- Removable inner side wall of a carrier; holds one motor's servo drive and a signal lamp. Datum: centreline between two posts; heights from the floor.
- Posts: M4 threads 102.5 to each side, at heights 187 and 357. The panel lies on their outer faces.
- Servo drive, inside: 140 x 90, centre height 245, four M4 threads on 124 x 70. It gives off about 5 W on average and has no fan.
- Lamp, outside: centre height 335, base 40 across, neck 14 passing inward, two M4 threads 26 apart on a level line, screwed from inside.
- Room: cross walls 115 to each side, load plate at 376, skin 8 mm outside the posts' faces. Below 160 the wheel comes out.
- 100 a year, indoors.

The drive has no fan, so its mounting wall should carry the heat away. That points to aluminium. I use 3 mm 5052, laser-cut flat and left bare. At 226 x 196 one face is 0.044 m². With about 8 W/m²K, 5 W warms it some 14 K.

It spans heights 174 to 370. That leaves 2 mm to each cross wall and 6 mm under the load plate, and keeps it above the wheel's way out.

With 8 mm between posts and skin, 3 mm of sheet leaves 5 for the screw heads. Button heads at 2.2 fit, so the holes are plain 4.5 without countersinks. The drive is screwed from outside, and a 14.5 hole passes the lamp's neck. Drive and lamp can be mounted on the bench, and the panel then goes on with four screws. All holes lie symmetrically about the upright centreline, so one cut part fits either side of the vehicle.

The model, in FreeCAD:

```python
"""Side panel. Drawn flat, seen from outside, y up. It carries a servo drive, as its heat sink, and a dome lamp.
Origin: the middle of the inner face, on the centreline between the posts and 272 above the floor."""

import FreeCAD as App
import Part
from FreeCAD import Vector

DOME_Z = 335
DOME_NECK, DOME_SCREWS = 14, 26
SHEET = 3  # thickness of the cross walls
BULKHEAD_Y = 118
BAY = BULKHEAD_Y - SHEET
POST = 25
POST_Y = BAY - POST / 2
PANEL_T = 3
SIDE_PANEL, SIDE_PANEL_Z, SIDE_SCREW_PITCH = (226, 196), 272, 170
DRIVE_Z = 245
DRIVE_HOLES = (124, 70)
CLEAR = {3: 3.4, 4: 4.5, 5: 5.5, 6: 6.6}


def pair(pitch, y=0):
    return [(-pitch / 2, y), (pitch / 2, y)]


def corners(x, y):
    return pair(x, -y / 2) + pair(x, y / 2)


def holes(top, points, d, depth):
    """Holes of diameter d that go from the plane into the piece."""
    return [Part.makeCylinder(d / 2, depth, Vector(x, y, top), Vector(0, 0, -1)) for x, y in points]


def block(size, radius, z=0):
    """A box with rounded upright edges, standing on z."""
    box = Part.makeBox(*size, Vector(-size[0] / 2, -size[1] / 2, z))
    upright = [e for e in box.Edges if e.BoundBox.XLength < 0.01 and e.BoundBox.YLength < 0.01]
    return box.makeFillet(radius, upright)


panel = block((*SIDE_PANEL, PANEL_T), 5)
top = PANEL_T
cuts = holes(top, corners(2 * POST_Y, SIDE_SCREW_PITCH), CLEAR[4], PANEL_T)
cuts += holes(top, [(x, y + DRIVE_Z - SIDE_PANEL_Z) for x, y in corners(*DRIVE_HOLES)], CLEAR[4], PANEL_T)
cuts += holes(top, [(0, DOME_Z - SIDE_PANEL_Z)], DOME_NECK + 0.5, PANEL_T)
cuts += holes(top, pair(DOME_SCREWS, DOME_Z - SIDE_PANEL_Z), CLEAR[4], PANEL_T)

result = panel.cut(Part.makeCompound(cuts))
Part.show(result)
```
